A track frame consists of two 4 mm steel side plates, 60 mm apart inside. This part closes the underside and the rear end of the space between them, so that the frame resists twist; a flat strip closes the top. Heights and distances are from the front road axle.

- Plates' lower edge: 37 mm up between the axles. At the nose it is 127 mm up, from 128 to 70 mm ahead, then slopes down.
- Rear edge: 731 mm aft on the outer plate; the inner plate runs on.
- Top strip: underside 96.5 mm up.
- Cross tubes: 40 mm square, centred 69 mm up, at 139, 384 and 583 mm aft.
- Road axles: 30 mm hexagons at 0, 283, 485 and 681 mm aft.
- Idler axle: the same hexagon, a corner down, 155 mm up and 95 mm ahead; it slides up to 18 mm forward and 50 mm aft.

In a skid turn the frame sees up to 200 N m of twist. Water and mud drip in from the track. 100 a year.

Closing the two plates to a box is what gives twist stiffness, and a thin skin is enough. The box encloses about 64 × 56.5 = 3,600 mm², so 200 N m makes 200,000 / (2 × 3,600 × 1.5) = 18.5 MPa of shear in a 1.5 mm sheet.

One 60 mm wide strip of DC01 with three bends covers nose, slope, floor and rear end, so there are no joints between them. It lies 3 mm inside the plates' edges at nose and floor, and inside the outer plate's edge at the rear, which leaves a corner for the weld. The floor passes 7.5 mm under the cross tubes and well above the road axles; the nose passes 6 mm under the idler axle.

Water will get in, so a 10 mm drain hole sits near each end of the flat floor, 15 mm from the bend.

The part in FreeCAD (millimetres):

```python
"""Frame floor. Its two holes let out the water that drips from the track into the box.

Aft is +x, and z is the height over the ground; the front road axle lies at x = -374, z = 91.
"""

import math
import FreeCAD as App
import Part
from FreeCAD import Vector

TRACK_PITCH = 50.5
TRACK_ROWS = 50
BELT_T = 7
LUG_H = 16
WHEEL_D = 136
IDLER_D = 154
WHEEL_X, WHEEL_Z = (-374, -91, 111, 307), LUG_H + BELT_T + WHEEL_D / 2
DRIVE_X, DRIVE_Z, DRIVE_TEETH = 475, 246, 10
DRIVE_R = DRIVE_TEETH * TRACK_PITCH / (2 * math.pi)
FRAME_GAP = 60
FRAME_LOW = 128
FRAME_TOP = 192
FRAME_END = WHEEL_X[-1] + 50
NOSE_HALF = 28
STRIP_T = 1.5
STRIP_IN = 3
FRAME_DRAIN, FRAME_DRAIN_IN = 10, 15  # a hole near each end of the box's floor
AXLE_BODY = 30
TAKE_UP = 18
PANEL_BEND = 2


def outline(*corners):
    """A face through corners (x, y), or (x, y, radius) where the corner is round."""
    spots, marks = [Vector(c[0], c[1], 0) for c in corners], []
    for k, (spot, corner) in enumerate(zip(spots, corners)):
        r = corner[2] if len(corner) > 2 else 0
        if not r:
            marks.append((spot, None, spot))
            continue
        back = (spots[k - 1] - spot).normalize()
        on = (spots[(k + 1) % len(spots)] - spot).normalize()
        half = back.getAngle(on) / 2
        reach = r / math.tan(half)
        middle = spot + (back + on).normalize() * (r * (1 / math.sin(half) - 1))
        marks.append((spot + back * reach, middle, spot + on * reach))
    edges = []
    for (start, middle, end), following in zip(marks, marks[1:] + marks[:1]):
        if middle is not None:
            edges.append(Part.Arc(start, middle, end).toShape())
        if (following[0] - end).Length > 1e-6:
            edges.append(Part.LineSegment(end, following[0]).toShape())
    return Part.Face(Part.Wire(edges))


def sheet_faces(points, t, r):
    """Both faces of a folded sheet as rounded corners: the one through points, and the other, t to its left. r is the inner bend radius."""
    spots = [Vector(x, y, 0) for x, y in points]
    ways = [(b - a).normalize() for a, b in zip(spots, spots[1:])]
    near, far = [], []
    for spot, before, after in zip(spots, ways[:1] + ways, ways + ways[-1:]):
        turn = before.cross(after).z
        left = Vector(-before.y - after.y, before.x + after.x, 0) * (t / (1 + before.dot(after)))
        radii = (0, 0) if abs(turn) < 1e-9 else (r + t, r) if turn > 0 else (r, r + t)
        near.append((spot.x, spot.y, radii[0]))
        far.append((spot.x + left.x, spot.y + left.y, radii[1]))
    return near, far


def folded(points, t, r):
    """The section of a folded sheet."""
    near, far = sheet_faces(points, t, r)
    return outline(*near, *far[::-1])


def solve(f, low, high):
    """Where f changes its sign."""
    for _ in range(50):
        middle = (low + high) / 2
        low, high = (middle, high) if (f(middle) > 0) == (f(low) > 0) else (low, middle)
    return low


def track_path(idler_x):
    """The belt's pitch line, clockwise from the sprocket: for each wheel its centre, radius, the angles at which the belt meets and leaves it, and the straight that follows."""
    wheels = [(DRIVE_X, DRIVE_Z, DRIVE_R), *((x, WHEEL_Z, (WHEEL_D + BELT_T) / 2) for x in (WHEEL_X[-1], WHEEL_X[0])), (idler_x, DRIVE_Z, (IDLER_D + BELT_T) / 2)]
    leaves, straights = [], []
    for a, b in zip(wheels, wheels[1:] + wheels[:1]):
        apart = math.dist(a[:2], b[:2])
        leaves.append(math.atan2(b[1] - a[1], b[0] - a[0]) + math.acos((a[2] - b[2]) / apart))
        straights.append(math.sqrt(apart**2 - (a[2] - b[2]) ** 2))
    return [(*wheel, leaves[k - 1], leaves[k - 1] - (leaves[k - 1] - leaves[k]) % math.tau, straights[k]) for k, wheel in enumerate(wheels)]


IDLER_X = solve(lambda x: sum(r * (meets - leaves) + straight for _, _, r, meets, leaves, straight in track_path(x)) - TRACK_ROWS * TRACK_PITCH, -600, -400)
NOSE_X = IDLER_X - TAKE_UP - AXLE_BODY / 2
FLOOR_LINE = [(NOSE_X + STRIP_IN, DRIVE_Z - NOSE_HALF + STRIP_IN), (IDLER_X + 28, DRIVE_Z - NOSE_HALF + STRIP_IN), (WHEEL_X[0] - 38, FRAME_LOW + STRIP_IN),
              (FRAME_END - STRIP_IN, FRAME_LOW + STRIP_IN), (FRAME_END - STRIP_IN, FRAME_TOP - STRIP_IN - STRIP_T)]

section = folded(FLOOR_LINE, STRIP_T, PANEL_BEND)
section.rotate(Vector(0, 0, 0), Vector(1, 0, 0), 90)
section.translate(Vector(0, FRAME_GAP / 2, 0))
floor = section.extrude(Vector(0, -FRAME_GAP, 0))
for (x, z), e in zip(FLOOR_LINE[2:4], (1, -1)):
    floor = floor.cut(Part.makeCylinder(FRAME_DRAIN / 2, 3 * STRIP_T, Vector(x + e * FRAME_DRAIN_IN, 0, z - STRIP_T)))

result = floor
Part.show(result)
```
